A carriage floats on air along this member of a measuring bridge. Datum: its underside, x along, y = 0 at the centre. Air pads run on planes at y = ±60, z = 0 and z = 75, on films of 8 µm. The top pads cover x = -356 to 423 at y = -59 to -9, and x = -252 to 319 at y = 9 to 59. The lower pads cover x = -288 to 355 at y = -15 to 35, the rear ones x = -318 to 385. Carriage, ram and probe weigh 24 kg. The left end rests on an aluminium column up to x = -324, with M8 threads at (-425, ±29), (-392, -29) and (-345, 29). The right end rests on a leg from x = 375 to 435, threads at (405, 4) and (405, 28). Two 6 mm dowels stand in each joint: at (-432, 8) and (-340, -29) on the column, at (405, -29) and (421, 16) on the leg. End plates bolt on at x = -443 and 435 with M6 screws at y = ±49, z = 11 and 64. A 12 mm wide scale is glued underneath at y = -58 to -46. A temperature sensor is held underneath by an M3 screw at (-312, -12), and its lead enters the beam at (-312, 10). The leg's 4 mm air tube enters through the rear wall at x = -412, z = 40, where the sensor's lead comes out, and goes down into the leg at (388, 16.5). For transport, a lock's 5 mm dog enters the underside at (-175, -32). It must be light. Build: 300 a year.

Outside planes and length are given; the inside is free. An extruded 6063 section suits a long, light, constant shape, and one die serves every machine.

Walls of 10 mm give a second moment of about 3.1 x 10⁶ mm⁴. With 235 N at the middle of the 699 mm span, the sag is about 8 µm, which repeats and can be mapped. The beam weighs about 10 kg.

The hollow's four outer corners are filled by 12 mm bevels; without them the M6 end threads would break into the hollow. An 8 mm web lies off centre, from y = -14 to -6, so the leg's screw at y = 4 has room for its head.

Screws sit inside on the lower wall, reached through 14 mm holes in the top, all outside the pads' tracks. After milling, the four faces are ground, hard anodised against scuffing when air fails, and lapped parallel within 0.003 mm.

The model, in CadQuery:

```python
"""Beam. The X guide: all four faces are ground, hard anodised, and then lapped parallel within 0.003."""

import math
import cadquery as cq

SIDES = (-1, 1)
TUBE_HOLE = 9
BEAM_X, BEAM_W, BEAM_H, BEAM_WALL, BEAM_WEB, BEAM_CORNER = (-443, 435), 120, 75, 10, (-14, -6), 12
LEG_W = 60
LEG_D = 115
LEG_X = BEAM_X[1] - LEG_W / 2
LEG_Y = (BEAM_W - LEG_D) / 2
BEAM_TUBE, BEAM_TUBE_D, LEG_TUBE, ACCESS_D = (-412, 40), 12, (-17, 14), 14
END_T = 12
RAM_X = -120
X_LOCK_AT = (-55, -32)
X_LOCK_DOG = (5, 8)
PITCH = {3: 0.5, 4: 0.7, 5: 0.8, 6: 1, 8: 1.25, 20: 2.5}
CLEARANCE = {3: 3.4, 4: 4.5, 5: 5.5, 6: 6.6, 8: 9}
DOWEL_SLIP = 6.02

X_SENSOR = (-312, -12)
SENSOR_T = 4
SENSOR_HOLE = 22

BEAM_BOLTS = [(-425, -29), (-392, -29), (-425, 29), (-345, 29)]
LEG_BOLTS = [(LEG_X, y) for y in (4, 28)]
COLUMN_DOWELS = [(-432, 8), (-340, -29)]
LEG_DOWELS = [(LEG_X, -29), (LEG_X + 16, 16)]
X_LOCK = (RAM_X + X_LOCK_AT[0], X_LOCK_AT[1])


def rods(points, d, z0, z1):
    return cq.Workplane("XY", origin=(0, 0, z0)).pushPoints(points).circle(d / 2).extrude(z1 - z0)


def tapped(plane, points, d, length, grip):
    """Threads and their tap drills, going in behind a plane that faces out of the part."""
    depth = math.ceil(length - grip + 2 * PITCH[d])
    thread = cq.Workplane(plane).pushPoints(points).circle(d / 2).extrude(-depth)
    drill = cq.Workplane(plane).pushPoints(points).circle((d - PITCH[d]) / 2).extrude(-depth - 3 * PITCH[d])
    return thread.union(drill)


def beam_cavities():
    y, low, high, c = BEAM_W / 2 - BEAM_WALL, BEAM_WALL, BEAM_H - BEAM_WALL, BEAM_CORNER
    return [[(web, low), (s * (y - c), low), (s * y, low + c), (s * y, high - c), (s * (y - c), high), (web, high)] for s, web in zip(SIDES, BEAM_WEB)]


length = BEAM_X[1] - BEAM_X[0]
beam = cq.Workplane("XY", origin=(sum(BEAM_X) / 2, 0, 0)).box(length, BEAM_W, BEAM_H, centered=(True, True, False))
for cavity in beam_cavities():
    beam = beam.cut(cq.Workplane("YZ", origin=(BEAM_X[0], 0, 0)).polyline(cavity).close().extrude(length))

# screws through the lower wall, and access to them through the upper one
beam = beam.cut(rods(BEAM_BOLTS + LEG_BOLTS, CLEARANCE[8], -0.5, BEAM_WALL + 0.5))
beam = beam.cut(rods(BEAM_BOLTS + LEG_BOLTS, ACCESS_D, BEAM_H - 2 * BEAM_WALL, BEAM_H + BEAM_WALL))

# tubes
beam = beam.cut(
    cq.Workplane("XZ", origin=(BEAM_TUBE[0], BEAM_W / 2, BEAM_TUBE[1])).circle(BEAM_TUBE_D / 2).extrude(BEAM_WALL)
)
tube_holes = [(LEG_X + LEG_TUBE[0], LEG_Y + LEG_TUBE[1]), (X_SENSOR[0], X_SENSOR[1] + SENSOR_HOLE)]
beam = beam.cut(rods(tube_holes, TUBE_HOLE, 0, BEAM_WALL))

beam = beam.cut(rods([X_LOCK], X_LOCK_DOG[0] + 0.2, 0, BEAM_WALL))  # between the scale and the pads' track
beam = beam.cut(rods(COLUMN_DOWELS + LEG_DOWELS, DOWEL_SLIP, 0, BEAM_WALL))

# threads for the end plates and the sensor
end_points = [(y, z) for y in (-49, 49) for z in (11 - BEAM_H / 2, BEAM_H / 2 - 11)]
for s, x in zip(SIDES, BEAM_X):
    end = cq.Plane(origin=(x, 0, BEAM_H / 2), xDir=(0, 1, 0), normal=(s, 0, 0))
    beam = beam.cut(tapped(end, end_points, 6, 20, END_T - 7))
underside = cq.Plane(origin=(*X_SENSOR, 0), xDir=(0, 1, 0), normal=(0, 0, -1))
beam = beam.cut(tapped(underside, [(0, 0)], 3, 8, SENSOR_T))

result = beam
```
